- Needed: 5,000 a year, for a glass vacuum filter head.
- It leads filtrate from a cup down into a flask, while air is drawn off outside it.
- Heights are from the mouth of the head's socket, upward on the axis.
- The head is borosilicate glass 3.3. Its waist has a 16 mm bore from 77 to 81 mm, where the joint must be tight all round. The cup drains from above.
- The flask's rim is 38 mm up, with a 30 mm neck bore below it. Drops must fall inside the neck.
- The suction port opens on one side, its axis 55 mm up. The outlet must stay at least 30 mm below that.
- No liquid may stand at the joint.
- Solvents, steam at 121 °C, and 1 bar across the joint. Only glass may touch the liquid.

The joint has to be tight and free of crevices, so the tube is the same borosilicate glass as the head and can be fused to it. Stock tube of 10 mm with a 1.5 mm wall gives a 7 mm bore and leaves 10 mm all round for air in the flask's neck.

On the glass lathe the top is flared to 16 mm, to fill the waist from 77 to 81 mm. The bore widens to that same diameter at the top edge, so there is no ledge to hold liquid.

The tube runs down to 4 mm, 34 mm below the flask's rim. Its outlet is ground at 30°, so drops gather at one point. That point faces away from the suction port. The high side of the bevel is just under 10 mm up, still 45 mm below the port's axis.

The model, in OpenSCAD:

```openscad
// Drip tube.

$fn = 96;

DRIP_D = 10;
DRIP_WALL = 1.5;
// ring seal: the drip tube's flare, fused all round to the waist's wall
SEAL_D = 16;
SEAL_Z = 77;
SEAL_H = 4;
// inside the flask's cone
DRIP_END = 4;
DRIP_BEVEL = 30;

ARC_STEPS = 16;

function xy(p) = [p[0], p[1]];
function unit(v) = v / norm(v);

// Points of the arc that rounds corner p, between its neighbours a and b
function arc(a, p, b, radius) =
    let (
        u = unit(a - p),
        v = unit(b - p),
        half = acos(u * v) / 2,
        centre = p + unit(u + v) * radius / sin(half),
        reach = radius / tan(half),
        from = p + u * reach - centre,
        to = p + v * reach - centre,
        sweep = 180 - 2 * half
    )
    [for (i = [0 : ARC_STEPS])
        let (t = sweep * i / ARC_STEPS)
        centre + (from * sin(sweep - t) + to * sin(t)) / sin(sweep)];

// A face through corners [x, y], or [x, y, radius] where they are rounded.
module outline(points) {
    n = len(points);
    polygon([
        for (i = [0 : n - 1])
            let (p = points[i])
            each len(p) == 3
                ? arc(xy(points[(i + n - 1) % n]), xy(p), xy(points[(i + 1) % n]), p[2])
                : [p]
    ]);
}

// A profile of [r, z], taken to the axis at both ends.
function closed(profile) =
    concat([[0, profile[0][1]]], profile, [[0, profile[len(profile) - 1][1]]]);

// Outside and bore of the drip tube, as fused: its flare runs into the waist with no crevice or step.
tube = DRIP_D / 2;
bore = DRIP_D / 2 - DRIP_WALL;
seal = SEAL_D / 2;
top = SEAL_Z + SEAL_H;

// the lower end is left 1 long, for the bevel to trim
outer_profile = closed([
    [tube, DRIP_END - 1],
    [tube, SEAL_Z - 4, 6],
    [seal - 1, SEAL_Z, 1.5],
    [seal, SEAL_Z],
    [seal, top]
]);
bore_profile = closed([
    [bore, DRIP_END - 2],
    [bore, SEAL_Z - 3, 6 + DRIP_WALL],
    [seal, top],
    [seal, top + 1]
]);

difference() {
    rotate_extrude()
        difference() {
            outline(outer_profile);
            outline(bore_profile);
        }

    // the bevel's point lies away from the side arm
    translate([-DRIP_D / 2, 0, DRIP_END])
        rotate([0, -DRIP_BEVEL, 0])
            translate([-DRIP_D / 2, -DRIP_D, -2 * DRIP_D])
                cube(2 * DRIP_D);
}
```
